This part carries the motor that rolls a robot's forearm and encloses its spur gears in grease. Datum: the rear face of the reducer, on its axis.

The reducer has a 120 H7 bore, 8 mm deep, with an O-ring, and six M6 threads on a 134 mm circle, 40°, 85° and 130° to each side of the top. The gearwheel on its shaft is 93 mm across and lies 11 to 29 mm behind the datum. A 30 mm cable pipe, which turns with the reducer's output, runs out through the middle and needs a 30 × 40 × 7 lip seal. The motor (80 mm square, 4.5 kg, 70 mm spigot, an O-ring in its flange face, M6 on a 90 mm circle) sits 67.5 mm below. Its pinion, 48 mm across, ends 40 mm in front of its flange and must line up with the wheel.

From 82 mm below the axis there is only 44 mm to each side, and nothing below 112 mm. A cable connector with two M4 screws, 44 mm apart, goes above the pipe. Grease must be renewable. Peak motor torque is 9 Nm. 300 a year.

Gear centres and sealing faces must agree, so I mill everything from one 6061-T6 block and anodise it. The motor side and outline are cut first; then the slab that was held becomes the spigot.

The body is 51 mm thick. With the motor on its back, the pinion ends 11 mm from the datum, level with the wheel. The 119.96 mm spigot, 7 mm high, centres the case in the reducer and meets its O-ring.

The wheel runs in a 102 mm pocket, 33 mm deep, with 4.5 mm round it. The pinion has a 53 mm pocket from the other side, and the two break into each other where the teeth mesh. The 7 mm floor under the pinion closes the grease in.

Behind the wheel remain 18 mm, enough for the 40 mm seal seat. Two M6 ports let new grease in and old grease out. Round the motor the outline narrows to 86 mm and ends 110 mm below the axis, inside the room given.

The model, in build123d:

```python
"""Gear case. Origin: the reducer's rear face, on its axis. Z points away from the reducer, and Y down to the motor."""

import math
from collections import namedtuple
from build123d import *

X, Y, Z = Vector(1, 0, 0), Vector(0, 1, 0), Vector(0, 0, 1)
CUT = Mode.SUBTRACT


def facing(way, x=0, y=0, z=0):
    """The plane through a point that looks along way."""
    return Plane((x, y, z), x_dir=Y if abs(way.X) > 0.5 else X, z_dir=way)


def polar(r, angle):
    return r * math.cos(math.radians(angle)), r * math.sin(math.radians(angle))


def ring(d, count, start=0):
    return [polar(d / 2, start + 360 * k / count) for k in range(count)]


def oblong(x0, x1, y0, y1, r=0):
    return [(x0, y0, r), (x1, y0, r), (x1, y1, r), (x0, y1, r)]


def square(side, r=0):
    return oblong(-side / 2, side / 2, -side / 2, side / 2, r)


Bolts = namedtuple("Bolts", "seat points size length grip")  # seat: the plane under the heads; grip: what they clamp
Motor = namedtuple("Motor", "side length spigot circle screw flange shaft reach kg")
Reducer = namedtuple("Reducer", "flange body front back length output pilot bore kg")  # front, back: its flange, from the output face
Gear = namedtuple("Gear", "module teeth width bore thinning", defaults=[0.02])  # thinning: of each tooth, in modules
PITCH = {3: 0.5, 4: 0.7, 5: 0.8, 6: 1, 8: 1.25, 10: 1.5, 12: 1.75, 16: 2, 20: 2.5}  # ISO 261
HEAD = {3: (5.5, 2.5), 4: (7, 3), 5: (8.5, 4), 6: (10, 5), 8: (13, 6), 10: (16, 8), 12: (18, 10), 16: (24, 14), 20: (30, 17)}  # ISO 4762, class 12.9, all fitted with thread locker
CLEAR = {3: 3.4, 4: 4.5, 5: 5.5, 6: 6.6, 8: 9, 10: 11, 12: 13.5, 16: 17.5, 20: 22}  # ISO 273
LEAD_IN = 0.8
SLIP = 0.04
ELBOW_Z = 175
ROLL_MOTOR = Motor(80, 150, 70, 90, 6, 10, 19, 40, 4.5)
REDUCER_3 = Reducer(221, 186, 25, 45, 80, 156, 60, 36, 14)
REDUCER_4 = Reducer(182, 148, 22, 40, 62, 118, 60, 52, 8.5)
PINION_4, WHEEL_4 = Gear(1.5, 30, 20, 19), Gear(1.5, 60, 18, 44)


def centres(a, b):
    return a.module * (a.teeth + b.teeth) / 2


def motor_bolts(motor, at, length):
    """The four screws of a motor whose flange lies on the plane, its shaft along the normal."""
    return Bolts(Plane(at.location * Pos(0, 0, -motor.flange) * Rot(180, 0, 0)), ring(motor.circle, 4, 45), motor.screw, length, motor.flange)


OUTPUT_4_X = 45
GEAR_CASE_T = 51
REAR_SPIGOT = 7
REAR_SEAT = {REDUCER_3: 158, REDUCER_4: 120}  # H7, with an O-ring: centres and seals what carries the motor
REDUCER_4_AT = facing(-X, OUTPUT_4_X, 0, ELBOW_Z)
GEAR_CASE_AT = REDUCER_4_AT.offset(REDUCER_4.length)
MOTOR_4_AT = facing(X, GEAR_CASE_AT.origin.X - GEAR_CASE_T, 0, ELBOW_Z - centres(PINION_4, WHEEL_4))
PORT_M = 6
PORTS_4 = [(-40, -14), (40, -14)]
GEAR_CASE_BOLTS = Bolts(GEAR_CASE_AT.offset(GEAR_CASE_T), [polar(67, a) for a in (40, 140, 185, 230, 310, 355)], 6, 60, GEAR_CASE_T)
MOTOR_4_BOLTS = motor_bolts(ROLL_MOTOR, MOTOR_4_AT, 20)
JUNCTION_AT = facing(-X, MOTOR_4_AT.origin.X, 0, ELBOW_Z + 60)
JUNCTION_BOLTS = Bolts(JUNCTION_AT.offset(4), [(-22, 0), (22, 0)], 4, 12, 4)
GEAR_CASE_OUTLINE = [(-73, -73, 73), (73, -73, 73), (73, 44, 40), (43, 68, 11), (43, 110, 6), (-43, 110, 6), (-43, 68, 11), (-73, 44, 40)]


def sketch(corners, at=Plane.XY):
    """A face through corners (x, y) or (x, y, radius)."""
    edges, ends = [], []
    for before, corner, after in zip(corners[-1:] + corners[:-1], corners, corners[1:] + corners[:1]):
        c = Vector(*corner[:2])
        if len(corner) > 2 and corner[2]:
            u, v = ((Vector(*other[:2]) - c).normalized() for other in (before, after))
            half, r = math.radians(u.get_angle(v)) / 2, corner[2]
            a, b = (c + way * (r / math.tan(half)) for way in (u, v))
            edges.append([Edge.make_three_point_arc(a, c + (u + v).normalized() * (r / math.sin(half) - r), b)])
        else:
            a = b = c
            edges.append([])
        ends.append((a, b))
    for arc, (_, start), (end, _) in zip(edges, ends, ends[1:] + ends[:1]):
        if (end - start).length > 1e-6:
            arc.append(Edge.make_line(start, end))
    return at * Face(Wire([edge for pair in edges for edge in pair]))


def prism(corners, z0, z1, at=Plane.XY, mode=Mode.ADD):
    extrude(sketch(corners, at.offset(z0)), z1 - z0, dir=at.z_dir, mode=mode)


def discs(d, z0, z1, at=Plane.XY, points=((0, 0),), mode=Mode.ADD):
    add([at * Solid.make_cylinder(d / 2, z1 - z0, Plane((x, y, z0))) for x, y in points], mode=mode)


def spun(profile, at=Plane.XY, mode=Mode.ADD):
    """A profile of (radius, height) revolved about the plane's normal."""
    revolve(at * sketch(profile, Plane.XZ.rotated((0, 0, 40))), Axis(at.origin, at.z_dir), mode=mode)


def noted(p, **feature):
    vars(p).setdefault("features", []).append(feature)


def finished(p):
    part = p.part
    part.features = vars(p).get("features", [])
    return part


def faced(p, at, outline=None, height=12):
    """Takes off what stands over the plane: all of it, or within an outline (corners, or a diameter)."""
    if isinstance(outline, (int, float)):
        discs(outline, 0, height, at, mode=CUT)
    else:
        prism(outline or square(3000), 0, height, at, CUT)
    noted(p, kind="face", at=at, outline=outline, height=height)


def seat(p, at, d, depth, lead=LEAD_IN):
    """A bore H7 with a flat shoulder and a lead-in."""
    spun([(0, -depth), (d / 2, -depth), *([(d / 2, -lead), (d / 2 + lead, 0)] if lead else [(d / 2, 0)]), (0, 0)], at, CUT)
    noted(p, kind="seat", at=at, d=d, depth=depth, lead=lead)


def register(p, at, d, height):
    """A milled spigot with a lead-in."""
    spun([(0, 0), (d / 2, 0), (d / 2, height - LEAD_IN), (d / 2 - LEAD_IN, height), (0, height)], at)
    noted(p, kind="register", at=at, d=d, height=height, lead=LEAD_IN)


def drilled(p, at, points, d, depth, kind="hole"):
    """kind: a plain "hole", a "reamed" or "blind reamed" one, a flat "counterbore", or a hole for the "fixture"."""
    discs(d, -depth, 0, at, points, CUT)
    noted(p, kind=kind, at=at, points=points, d=d, depth=depth)


def tapped(p, at, points, size, depth, blind=True, pitch=None):
    """A blind hole's tap drill goes two pitches deeper."""
    pitch = pitch or PITCH[size]
    discs(size, -depth, 0, at, points, CUT)
    if blind:
        discs(round(size - pitch + 0.01, 1), -depth - 2 * pitch, -depth, at, points, CUT)
    noted(p, kind="tapped", at=at, points=points, d=size, depth=depth, blind=blind, pitch=pitch)


def within(bolts, frame):
    """The screws as a piece sees them whose own origin lies at frame."""
    return bolts._replace(seat=Plane((frame.location if isinstance(frame, Plane) else frame).inverse() * bolts.seat.location))


def clearance(p, bolts, sunk=0, end=None):
    """The holes that the screws pass through; sunk: a counterbore of that depth over their seat."""
    if sunk:
        drilled(p, bolts.seat.offset(sunk), bolts.points, math.ceil(HEAD[bolts.size][0] * 1.1), sunk, "counterbore")
    drilled(p, bolts.seat, bolts.points, CLEAR[bolts.size], end or bolts.grip)


def threads(p, bolts, wall=0, below=0):
    """The threads that the screws go into: blind, or through a wall; below: what else lies between."""
    depth = wall or math.ceil(bolts.length - bolts.grip - below + 1.5 * PITCH[bolts.size])
    tapped(p, bolts.seat.offset(-bolts.grip - below), bolts.points, bolts.size, depth, not wall)


with BuildPart() as p:
    apart, back = centres(PINION_4, WHEEL_4), facing(Z, z=GEAR_CASE_T)
    prism(GEAR_CASE_OUTLINE, 0, GEAR_CASE_T)
    register(p, facing(-Z), REAR_SEAT[REDUCER_4] - SLIP, REAR_SPIGOT)
    faced(p, facing(-Z, z=33), 102, 33 + REAR_SPIGOT)
    tapped(p, back, PORTS_4, PORT_M, GEAR_CASE_T - 33, False)
    seat(p, back, 40, 7)
    faced(p, facing(Z, z=32), 33)
    seat(p, facing(Z, 0, apart, GEAR_CASE_T), ROLL_MOTOR.spigot, 5)
    faced(p, facing(Z, 0, apart, 7), 53, 40)
    clearance(p, within(GEAR_CASE_BOLTS, GEAR_CASE_AT))
    threads(p, within(MOTOR_4_BOLTS, GEAR_CASE_AT))
    threads(p, within(JUNCTION_BOLTS, GEAR_CASE_AT))

result = finished(p)
```
